We need the small support over which one bass string passes at the bridge. It sets that string's length and height. All sideways positions are from the string; the next strings are 17 mm away and have the same part.

It stands on two M2.5 × 10 screws, 3.6 mm to the right and 8.6 mm to the left, which the player turns from above. An M3 screw from behind, 5 mm to the left, draws it back against a 5.1 mm spring. The string's underside must lie 4 mm above that screw's axis. The axis is 7 to 8.4 mm above the bridge plate, depending on the string, and moves 1.5 mm up or down.

The string presses down with 90 N and must not wander. Diameters run from 1.14 to 3.18 mm, and one design should serve all. Sweat gets everywhere. 5,000 a year.

A plain roller shape lets one part serve all five strings and comes straight off a lathe. I use bright brass bar of 9.5 mm, grooved and parted off, then cross drilled and tapped in a jig, and gold plated.

The length is 16.8 mm, which leaves 0.2 mm to the next saddle. The groove has a 2.5 mm radius and an 8 mm floor diameter, so the string lies 4 mm above the axis. Its mouth is 3.6 mm wide and takes the 3.18 mm string.

The groove sits 2.5 mm off centre and the M3 hole 2.5 mm the other way, so string and screw pass side by side. The M2.5 holes stand 6.1 mm either side of the middle, with 1 mm of brass outside them.

At its lowest the saddle still clears the plate by 0.7 mm. Under 90 N the brass at the groove sees about 4.5 MPa, so the holes set the size and not the load.

CAD program (CadQuery, mm):

```python
"""Saddle.

The origin is on the axis at mid-length, 2.5 mm to the left of the string.
Seen from behind, +Z points right, +Y up and +X away, toward the neck.
"""

import cadquery as cq

SADDLE_D = 9.5
SADDLE_L = 16.8
GROOVE_D = 8
GROOVE_R = 2.5
OFFSET = 2.5
LEG_X = 6.1
LEG_D = 2.5

groove = (
    cq.Workplane("XZ")
    .center(0, OFFSET)
    .moveTo(GROOVE_D / 2 + GROOVE_R, 0)
    .circle(GROOVE_R)
    .revolve(360, (0, 0, 0), (0, 1, 0))
)

post_hole = cq.Workplane("YZ").center(0, -OFFSET).circle(3 / 2).extrude(SADDLE_D, both=True)

leg_holes = (
    cq.Workplane("XZ")
    .pushPoints([(0, z) for z in (-LEG_X, LEG_X)])
    .circle(LEG_D / 2)
    .extrude(SADDLE_D, both=True)
)

saddle = (
    cq.Workplane("XY")
    .cylinder(SADDLE_L, SADDLE_D / 2)
    .edges("%CIRCLE")
    .chamfer(0.3)
    .cut(groove)
    .cut(post_hole)
    .cut(leg_holes)
)

result = saddle
```
